Two drive motors of a small crawler are to be held in line with the pinion shafts that they turn. Datum: front face of the pinion bulkhead at x 0, midway between the shafts; x forward, y left, z up; mm.

- Bulkhead: M5 threads at y 0, z ±15; 4 mm dowels at y ±27, z −18.
- Pinion shafts: axes at y ±16.5, z 0. Their 10 mm bores open 0.3 behind the bulkhead's face and are 18.4 deep.
- Motors: 32 across, in front; 10 mm keyed shaft, 25 long; pilot 20 across and 3 long; four M3 threads on radius 13, at 45° to the axes.
- Gearhead torque: 12 N m each at peak, both the same way when the crawler turns on the spot.
- Room: y ±32.8 between the ends of the idler gears' pins, z −24 to 21 between floor and tray.
- Dry, greasy air.
- Needed: 40 a year.

What counts here is alignment: the motors should give torque only, without bending their shafts. A plate milled from 6061-T6 flat bar, bulkhead side first, puts the pilots and the dowel holes in one piece.

It is 7 mm thick. Below 6.3 mm the 25 mm motor shafts would touch the floor of their bores; at 7 mm they stop 0.7 mm short. The pilots stand in 20 mm seats, 3.2 mm deep, and 14 mm holes pass the shafts.

The M3 screws come from behind, with their heads sunk 3.3 mm so that the plate lies flat. At peak torque each carries 12 / (4 × 0.013) = 230 N. The two motors together twist the plate with 24 N m, which is 24 / 0.054 = 440 N on each dowel if the screws' friction is ignored.

One dowel has a round hole, the other a slot that points toward it, so the spacing need not be exact. The outline is 65 × 43.5 mm and stays clear of floor and tray, and 0.3 mm clear of the pins on each side.

The part in build123d (millimetres):

```python
"""Motor plate. The bulkhead's front face lies at x -76 here, not at x 0; y and z are as in the brief."""

import math
from build123d import *

CLEAR = {2.5: 2.9, 3: 3.4, 4: 4.5, 5: 5.5, 6: 6.6, 8: 8.5}
HEAD_SEAT = {3: 6.5, 4: 8, 5: 10, 6: 11}
LEAD_IN = 0.5
DRILL_POINT = 140
SLOT_PLAY, SLOT_TRAVEL = 0.03, 1  # a slot for the second of two dowels is so much wider than the dowel, and so much longer than wide


def both(spots):
    """Each spot, and its mirror image in the second coordinate."""
    return [(u, s * v) for u, v in spots for s in (-1, 1)]


def across(spots):
    """Each spot, and its mirror image in the first coordinate."""
    return [(s * u, v) for u, v in spots for s in (-1, 1)]


def circle(r, count, start=0):
    return [(r * math.cos(a := math.radians(start + 360 * k / count)), r * math.sin(a)) for k in range(count)]


def box(u0, u1, v0, v1, r=0):
    return [(u0, v0, r), (u1, v0, r), (u1, v1, r), (u0, v1, r)]


KEEL_TOP = -24
DOWEL_D = 4
DOWEL_LEAD = 0.3
MOTOR_Y = 16.5
MOTOR_PILOT = 20
MOTOR_SCREWS = circle(13, 4, 45)
BULKHEAD_X = (-103, -76)
BULKHEAD_Y = 32.5
BULKHEAD_TOP = 21
MOTOR_X, MOTOR_SEAT, MOTOR_PLATE_SCREWS, MOTOR_PLATE_DOWELS = -69, -72.7, both([(0, 15)]), across([(27, -18)])


def outline(corners, grow=0):
    """A closed sketch through corners (u, v) or (u, v, radius), grown or shrunk all round."""
    with BuildSketch() as sketch:
        area = sum(a[0] * b[1] - a[1] * b[0] for a, b in zip(corners, [*corners[1:], corners[0]]))
        Polygon(*[c[:2] for c in (corners if area > 0 else corners[::-1])], align=None)
        for u, v, r in (c for c in corners if len(c) > 2 and c[2]):
            fillet(sketch.vertices().sort_by_distance((u, v, 0))[0], r)
        if grow:
            offset(amount=grow)
    return sketch.sketch


def pad(axis, sketch, start, end, mode=Mode.ADD):
    """Extrudes a sketch along an axis; it is drawn in the other two, in the order x, y, z."""
    plane = {"X": Plane.YZ.offset(min(start, end)), "Y": Plane.XZ.offset(-max(start, end)), "Z": Plane.XY.offset(min(start, end))}[axis]
    return extrude((outline(sketch) if isinstance(sketch, list) else sketch).moved(plane.location), abs(end - start), dir=plane.z_dir, mode=mode)


def on(face, level, spots):
    """Places on the face that looks toward "+X", "-Y" and so on, with z pointing out of it."""
    k, sign = "XYZ".index(face[1]), int(face[0] + "1")
    return [Plane((*s[:k], level, *s[k:]), x_dir=(k > 0, k == 0, 0), z_dir=[sign * (i == k) for i in range(3)]).location for s in spots]


def hole(places, wall):
    """Cuts a round hole at each place; its wall is a row of (diameter, depth)."""
    points = [(0, 0, -wall[0][1]), *[(d / 2, 0, -z) for d, z in wall if d], (0, 0, -wall[-1][1])]
    cutter = Solid.revolve(Face(Wire.make_polygon(points)), 360, Axis.Z)
    add([cutter.moved(p) for p in places], mode=Mode.SUBTRACT)


def point(d, depth, angle=DRILL_POINT):
    return [(d, depth), (0, depth + d / 2 / math.tan(math.radians(angle / 2)))]


def drilled(places, d, depth, blind=False):
    hole(places, [(d, 0), *(point(d, depth) if blind else [(d, depth)])])


def seat(places, d, depth, lead=LEAD_IN):
    """A bored or reamed seat with its lead-in."""
    hole(places, [(d + 2 * lead, 0), (d, lead), (d, depth)])


def dowel_slot(dowels, d=DOWEL_D):
    """The sketch of the slot for the second of two dowels. It points at the first, so it clocks the piece whatever their distance."""
    (u0, v0), (u1, v1) = dowels
    with BuildSketch() as sketch, Locations((u1, v1)):
        SlotCenterToCenter(SLOT_TRAVEL, d + SLOT_PLAY, rotation=math.degrees(math.atan2(v1 - v0, u1 - u0)))
    return sketch.sketch


def slot_seat(axis, dowels, mouth, floor):
    """Cuts that slot, with a lead-in round its mouth."""
    slot = pad(axis, dowel_slot(dowels), mouth, floor, Mode.SUBTRACT)
    rim = slot.edges().filter_by_position(getattr(Axis, axis), mouth - 0.01, mouth + 0.01)
    chamfer([edges().sort_by_distance(edge @ 0.5)[0] for edge in rim], DOWEL_LEAD)


def counterbored(places, size, depth, above):
    """For a socket screw whose head bears at each place."""
    hole(places, [(HEAD_SEAT[size], -above), (HEAD_SEAT[size], 0), (CLEAR[size], 0), (CLEAR[size], depth)])


back, axes = BULKHEAD_X[1], across([(MOTOR_Y, 0)])
with BuildPart() as plate:
    pad("X", box(-BULKHEAD_Y, BULKHEAD_Y, KEEL_TOP + 1, BULKHEAD_TOP - LEAD_IN, 2), back, MOTOR_X)
    drilled(on("+X", MOTOR_X, axes), 14, MOTOR_X - back)
    seat(on("+X", MOTOR_X, axes), MOTOR_PILOT, 3.2, 0.3)
    counterbored(on("-X", MOTOR_SEAT, [(y + u, v) for y, _ in axes for u, v in MOTOR_SCREWS]), 3, MOTOR_X - MOTOR_SEAT, MOTOR_SEAT - back)
    drilled(on("+X", MOTOR_X, MOTOR_PLATE_SCREWS), CLEAR[5], MOTOR_X - back)
    seat(on("-X", back, MOTOR_PLATE_DOWELS[:1]), DOWEL_D, MOTOR_X - back, DOWEL_LEAD)
    slot_seat("X", MOTOR_PLATE_DOWELS, back, MOTOR_X)

result = plate.part
```
